Air hoses on a robot have to cross over a balancer cylinder that rocks beneath them. An arm is wanted that carries them across. y is to the robot's left of its centre, heights are from the floor.

- It is fixed to the back of an upright 6 mm plate by two M6 screws, which come through the plate at y = −464 mm, heights 705 and 735 mm. There's no access for nuts.
- Two hose clamps, each on one M8 screw, sit at height 880 mm, at y = −345 and y = −195 mm, facing backward.
- The cylinder spans y = −347 to −33 mm and rises to 856 mm as it rocks.
- The hoses pull with up to 50 N in any direction.
- Wet, dusty halls.

All fixing points face the same way, so a flat piece does the job: a band 26 mm wide that rises beside the cylinder and curves over it. It is cut by laser from S355 and painted.

The lower edge over the cylinder is at 867 mm, 11 mm above its highest point. The free end is at y = −170 mm, just past the second clamp.

I take 8 mm sheet so that the M6 screws find eight turns of thread in the arch itself and need no nuts. It is also stiff enough. A pull of 50 N straight down at the far clamp, 269 mm out, gives 13.5 N m and 15 MPa. Pulled backward, the band bends at up to 41 MPa, beside the near clamp's hole, and twists at up to 30 MPa. The clamps' screws pass through 9 mm holes.

CAD program (OpenSCAD, mm):

```openscad
// Hose arch.

$fn = 360;

M6 = 6;
M8_CLEAR = 9;

DRESS_X = -312;
ARCH_THICK = 8;
// y, z and radius of each corner
ARCH = [[-477, 690, 4], [-477, 790, 120], [-390, 893, 90], [-170, 893, 5],
        [-170, 867, 5], [-379, 867, 70], [-451, 781, 96], [-451, 690, 4]];
// y, z of each hole
ARCH_SCREWS = [[-464, 705], [-464, 735]];
DRESS_CLAMPS = [[-195, 880], [-345, 880]];

function unit(v) = v / norm(v);
function xy(p) = [p[0], p[1]];

// Points of the arc that rounds a corner between its neighbours.
function rounded(before, corner, after) =
    let (
        at = xy(corner),
        r = corner[2],
        back = unit(xy(before) - at),
        on = unit(xy(after) - at),
        half = acos(back * on) / 2,
        leg = r / tan(half),
        centre = at + unit(back + on) * r / sin(half),
        from = at + back * leg - centre,
        start = atan2(from[1], from[0]),
        turn = sign(on[0] * back[1] - on[1] * back[0]) * (180 - 2 * half),
        steps = ceil(abs(turn) * $fn / 360)
    )
    [for (i = [0 : steps])
        let (a = start + turn * i / steps)
        centre + r * [cos(a), sin(a)]];

// A face through corners, each rounded by its third number.
module outline(points) {
    n = len(points);
    polygon([for (i = [0 : n - 1])
        each rounded(points[(i + n - 1) % n], points[i], points[(i + 1) % n])]);
}

module punched(places, d) {
    for (place = places)
        translate(place) circle(d = d);
}

translate([DRESS_X - ARCH_THICK, 0, 0])
    rotate([90, 0, 90])
        linear_extrude(height = ARCH_THICK)
            difference() {
                outline(ARCH);
                punched(DRESS_CLAMPS, M8_CLEAR);
                punched(ARCH_SCREWS, M6);
            }
```
